- On a short circuit, this magnet part draws a breaker's latch plate toward it and so releases the pole.
- Datum: the latch plate's pivot axis.
- Latch plate: steel, 16.5 mm wide, its near face 0.75 mm right of the axis. It swings right. Its ledge, 19 mm back, must move at least 0.7 mm.
- Conductor and support: a bimetal strip 11 mm wide and 1.5 mm thick, its right face 6.25 mm right of the axis. The strip must stay free to bend.
- Room: a case wall 9 mm right, from 13 to 26.5 mm back; side walls 17.5 mm apart.
- Release is wanted from roughly 1000 to 1200 A peak, to be proved by test. 100 A flows continuously.
- 200,000 a year, in a closed indoor breaker.

The pole's own current provides the magnetism, so the yoke only has to lead the flux round the strip and across to the latch plate. A U of 1.5 mm low-carbon steel does that. It is stamped, bent and nickel plated with the strip.

The U is 13 mm wide inside, 1 mm clear of the strip on each side. Its 16 mm outside width is covered by the 16.5 mm latch plate.

The pole faces are cut on a slant. The plate swings about a pivot, so its gap is 1.65 mm at 17 mm from the axis and 2.4 mm at 25 mm. Both close at 5.5°, and the plate lands flat. Square ends would touch at one edge and leave a gap at the other. At the ledge this swing gives 19 x tan 5.5° = 1.8 mm, well over the 0.7 mm needed.

The yoke is only 8 mm long and held by a single spot weld, so that it doesn't stiffen the strip.

CAD program (build123d, mm):

```python
"""Yoke. Its poles slant so that the latch plate closes flat on them.

The plate's pivot axis is parallel to z at x = 17.25, y = 44; +x is right and -y is back.
"""

from build123d import *

ROOM = 8.75
LATCH = 1.5
LATCH_X = 16.5
BIMETAL = 1.5
BIMETAL_X = 22
BIMETAL_WIDE = 11
YOKE_X = (20.4, 19.65)
YOKE_Y = (19, 27)
CUT = Mode.SUBTRACT


def outline(points):
    """A polygon; a third number rounds that corner."""
    with BuildSketch() as sketch:
        Polygon(*[p[:2] for p in points], align=None)
        for x, y, r in (p for p in points if p[2:] and p[2]):
            fillet(sketch.vertices().sort_by_distance((x, y, 0))[0], r)
    face = sketch.face()
    return face if face.normal_at().Z > 0 else -face


def band(path, thick):
    """The section of a bent sheet or rib along its centre line; a third number is the inside radius."""
    points, left, right = [Vector(p[:2]) for p in path], [], []
    ways = [(b - a).normalized() for a, b in zip(points, points[1:])]
    for p, corner, u, v in zip(points, path, ways[:1] + ways, ways + ways[-1:]):
        mitre = (u + v).rotate(Axis.Z, 90) * thick / 2 / (1 + u.dot(v))
        for edge, s in ((left, 1), (right, -1)):
            edge.append((*tuple(p + mitre * s)[:2], *[r if s * u.cross(v).Z > 0 else r + thick for r in corner[2:]]))
    return outline(right + left[::-1])


def prism(face, start, end, draft=0, plane=Plane.XY):
    """The face extruded from start to end along the plane's normal; draft narrows it toward the end."""
    solid = Solid.extrude(face, (0, 0, abs(end - start)))
    if draft:
        solid = solid.draft(solid.faces().filter_by(Axis.Z, reverse=True), Plane.XY, draft)
    return plane.location * Pos(0, 0, start) * (solid if end > start else solid.mirror(Plane.XY))


def along_y(face, y0, y1):
    """A section drawn in x and z, extruded along y."""
    return prism(face, -y1, -y0, plane=Plane.XZ)


def channel(web, end, half, thick, r):
    """A U section: the outer face of its web, the end of its legs and half its outer width."""
    x, y = web + (thick if end > web else -thick) / 2, half - thick / 2
    return band([(end, -y), (x, -y, r), (x, y, r), (end, y)], thick)


with BuildPart() as yoke:
    add(along_y(channel(BIMETAL_X + BIMETAL + LATCH, YOKE_X[1], BIMETAL_WIDE / 2 + 1 + LATCH, LATCH, 1), *YOKE_Y))
    with BuildSketch():
        add(outline([*zip(YOKE_X, YOKE_Y), (LATCH_X, YOKE_Y[0])]))
    extrude(amount=ROOM, both=True, mode=CUT)

result = yoke.part
```
